- Needed: 400,000 a year, two a product. Each bridges half the gap between a shielded steel cage and the switch's front panel.
- Datum: x = 0 mid-cage, y = 0 at its mouth, z = 0 at mid-height. This half covers z above 0; turned over, the same piece must cover the rest.
- Cage outside: x = ±42.875, z = 12.20, bare stainless, weldable.
- Panel opening: x = ±43.375, z = 12.70, about y = 3.5. The cage enters it mouth first.
- The roof's front edge has notches 1.4 wide and 0.25 deep at x = 0, ±14.25, ±28.5. Each side has one 2.0 wide at z = 0. Under the roof a divider 0.25 thick stands at each of those five x; its front corner is cut away, 0.2 high and back to y = 1.17.
- Tabs 2.4 long come through the roof at those five x, y = 11.4, and through the sides at y = 13.6, z = 2.8. They are folded down afterwards.
- Below, notches, dividers and tabs are the same. But there the side walls' board pins come down from y = 9.9 to 11.5, and behind them a skirt 0.25 thick laps each side, up to z = -9.1. Its front edge slopes back from y = 11.8 at z = -11.7 to y = 14.4 at the top.
- Inside the roof, at most 0.1 may be taken from the ports.
- Indoor air, -40 to 85 °C.

The gap is 0.5 all round, so the fingers must stand higher than that and spring back. They rise 0.8 when free, and the panel presses them by 0.3. Foil of 0.05 stainless spring steel 301 keeps the strain low, and one arc of radius 3.3 spreads the bend over nearly the whole finger.

There are 24 fingers along the top and three at each end. Each is rooted at the front and free behind, so the panel runs up the arch and can't catch an end. The free end slides on the cage as the arch flattens.

Hooks grip the cage's front edge in its notches. Those at the roof are joggled outwards first, so that the inner leg lies close under the roof and takes only 0.07 from the port.

Holes of 0.3 take laser plug welds, one at each finger's root and one further back on each leg. Slots let the cage's tabs through, which then fold down over the foil. A fine progressive die makes it.

CAD program (FreeCAD, mm):

```python
"""EMI spring. The upper half of the collar that touches the panel; turned over, it is the lower half."""

import FreeCAD as App
import Part
from FreeCAD import Vector
from math import copysign, cos, radians, sin

T = 0.25
GAP = 0.1
COLS = 6
PORT_W = 14
PORT_H = 8.95
BAND = 6
PITCH = PORT_W + T
HALF_W, HALF_H = (COLS * PITCH + T) / 2, BAND / 2 + PORT_H + T
COLUMNS = [(i - (COLS - 1) / 2) * PITCH for i in range(COLS)]
DIVIDERS = [x + PITCH / 2 for x in COLUMNS[:-1]]
TAB_W = 2.4
SLOT_L, SLOT_W = TAB_W + GAP, T + GAP
ROOF_TABS_Y, END_TABS_Y = (11.4, 32.8, 51.1), (13.6, 26.7)
PLATE_T = 0.4  # thickness of the tabs that come through the cage's sides
PLATE_Z = (BAND - PLATE_T) / 2
FOIL, FOIL_R, SEAM = 0.05, 0.3, 0.1
FOIL_Y, FOIL_CORNER_Y, FOIL_TOP_Y, FOIL_SIDE_Y = 0.4, 9.8, 13, 15.4
FOIL_STEP_X, FOIL_SIDE_Z = (35.4, 37.6), 6.9
FINGER_Y, WINDOW_L, FINGER_GAP = 1.2, 5.1, 0.5
TOP_FINGERS, TOP_PITCH, SIDE_FINGERS, SIDE_PITCH, SIDE_MIDDLE = 4, 3.4, 3, 3.5, 5.9
ARCH_ANGLE, ARCH_R, TOE_R = 37, 3.3, 0.2  # one arc from root to toe spreads the strain: 0.6% at the crest in the panel
ARCH = (0.15, (ARCH_ANGLE, TOE_R), 0.06, (-2 * ARCH_ANGLE, ARCH_R), 0.06, (ARCH_ANGLE, TOE_R), 0.15)
HOOK_W = 1.2
END_HOOK_W = 0.85
HOOK_Y = 0.3
HOOK_L = 0.55
HOOK_R = 4 * FOIL
HOOK_RISE, HOOK_FLAT = 37, 0.06  # at the ports a hook is joggled outwards, so that its leg lies flat inside the wall
DOT_D, DOT_Y, REAR_DOT = 0.3, 0.9, (13, 1.6)  # holes for the laser's plug welds; round them the foil lies flat on the cage
BARB_Y, BARB_W, BARB_L, BARB_ANGLE = 7.6, 1.2, 0.9, 15
X, Y, Z = Vector(1, 0, 0), Vector(0, 1, 0), Vector(0, 0, 1)


def leaf(root, along, out, width, *runs):
    """A strip from the middle of its root: flats by their length, bends as (angle towards out, inside radius)."""
    # place and heading on the middle line: at the root, then halfway and at the end of each run
    stations = [(0, 0, 0)]
    for run in runs:
        x, y, way = stations[-1]
        for share in (0.5, 1):
            if isinstance(run, tuple):
                end = way + radians(run[0]) * share
                r = copysign(run[1] + FOIL / 2, run[0])
                stations.append((x + r * (sin(end) - sin(way)), y + r * (cos(way) - cos(end)), end))
            else:
                stations.append((x + run * share * cos(way), y + run * share * sin(way), way))
    left, right = [
        [root + along * (x - side * sin(way)) + out * (y + side * cos(way)) for x, y, way in stations]
        for side in (FOIL / 2, -FOIL / 2)
    ]
    edges = []
    for corner, rim, order in ((right[0], left, runs), (left[-1], right[::-1], runs[::-1])):
        edges.append(Part.makeLine(corner, rim[0]))
        for run, start, middle, end in zip(order, rim[::2], rim[1::2], rim[2::2]):
            if isinstance(run, tuple):
                edges.append(Part.Arc(start, middle, end).toShape())
            else:
                edges.append(Part.makeLine(start, end))
    normal = along.cross(out)
    return Part.Face(Part.Wire(edges)).extrude(normal * width).translated(normal * (-width / 2))


half, top = HALF_W - FOIL_R, HALF_H - FOIL_R
side_x, top_z = HALF_W + FOIL / 2, HALF_H + FOIL / 2
fingers_x = [column + (i - (TOP_FINGERS - 1) / 2) * TOP_PITCH for column in COLUMNS for i in range(TOP_FINGERS)]
fingers_z = [SIDE_MIDDLE + (i - (SIDE_FINGERS - 1) / 2) * SIDE_PITCH for i in range(SIDE_FINGERS)]
hook, joggle = ((-180, HOOK_R), HOOK_L), ((HOOK_RISE, HOOK_R), HOOK_FLAT, (-HOOK_RISE, HOOK_R), HOOK_FLAT)
root_y = HOOK_Y + (2 * HOOK_R + FOIL) * sin(radians(HOOK_RISE)) + HOOK_FLAT * (1 + cos(radians(HOOK_RISE)))

# right leg
outline = [(FOIL_Y, SEAM / 2), (FOIL_SIDE_Y, SEAM / 2), (FOIL_SIDE_Y, FOIL_SIDE_Z), (FOIL_CORNER_Y, top), (FOIL_Y, top)]
openings = [
    Part.makeBox(FOIL, length, width, Vector(HALF_W, y, z - width / 2))
    for y, z, length, width in (
        (FINGER_Y, SIDE_MIDDLE, WINDOW_L, SIDE_FINGERS * SIDE_PITCH + FINGER_GAP),
        (BARB_Y, SIDE_MIDDLE, BARB_L + 2 * GAP, BARB_W + 2 * GAP),
        (END_TABS_Y[0] - SLOT_L / 2, PLATE_Z, 2 * SLOT_L, PLATE_T + GAP),
    )
]
for y, z in [REAR_DOT, *[(DOT_Y, z) for z in fingers_z]]:
    openings.append(Part.makeCylinder(DOT_D / 2, FOIL, Vector(HALF_W, y, z), X))
leg = Part.Face(Part.makePolygon([Vector(HALF_W, y, z) for y, z in [*outline, outline[0]]])).extrude(X * FOIL)
leg = leg.cut(openings)

leaves = [
    leaf(Vector(side_x, (FOIL_Y + FOIL_CORNER_Y) / 2, top), Z, -X, FOIL_CORNER_Y - FOIL_Y, (90, FOIL_R))
]
for z in fingers_z:
    leaves.append(leaf(Vector(side_x, FINGER_Y, z), Y, X, SIDE_PITCH - FINGER_GAP, *ARCH))
leaves.append(leaf(Vector(side_x, BARB_Y, SIDE_MIDDLE), Y, X, BARB_W, (BARB_ANGLE, FOIL_R), BARB_L))
leaves.append(leaf(Vector(side_x, FOIL_Y, (SEAM + END_HOOK_W) / 2), -Y, X, END_HOOK_W, FOIL_Y - HOOK_Y, *hook))
leg = leg.multiFuse(leaves).removeSplitter()

# band across the top, hooked round the cage's front edge at each divider
right = [(half, FOIL_Y), (half, FOIL_CORNER_Y), (FOIL_STEP_X[1], FOIL_CORNER_Y), (FOIL_STEP_X[0], FOIL_TOP_Y)]
outline = [*right, *[(-x, y) for x, y in reversed(right)]]
openings = []
for x in COLUMNS:
    width = TOP_FINGERS * TOP_PITCH
    openings.append(Part.makeBox(width, WINDOW_L, FOIL, Vector(x - width / 2, FINGER_Y, HALF_H)))
for x in DIVIDERS:
    openings.append(
        Part.makeBox(SLOT_W, 2 * SLOT_L, FOIL, Vector(x - SLOT_W / 2, ROOF_TABS_Y[0] - SLOT_L / 2, HALF_H))
    )
    openings.append(Part.makeBox(HOOK_W + 2 * GAP, root_y, FOIL, Vector(x - HOOK_W / 2 - GAP, 0, HALF_H)))
for x in fingers_x:
    openings.append(Part.makeCylinder(DOT_D / 2, FOIL, Vector(x, DOT_Y, HALF_H)))
spring = Part.Face(Part.makePolygon([Vector(x, y, HALF_H) for x, y in [*outline, outline[0]]])).extrude(Z * FOIL)
spring = spring.cut(openings)

leaves = []
for x in fingers_x:
    leaves.append(leaf(Vector(x, FINGER_Y, top_z), Y, Z, TOP_PITCH - FINGER_GAP, *ARCH))
for x in DIVIDERS:
    leaves.append(leaf(Vector(x, root_y, top_z), -Y, Z, HOOK_W, *joggle, *hook))

result = spring.multiFuse([*leaves, leg, leg.mirror(Vector(0, 0, 0), X)]).removeSplitter()
Part.show(result)
```
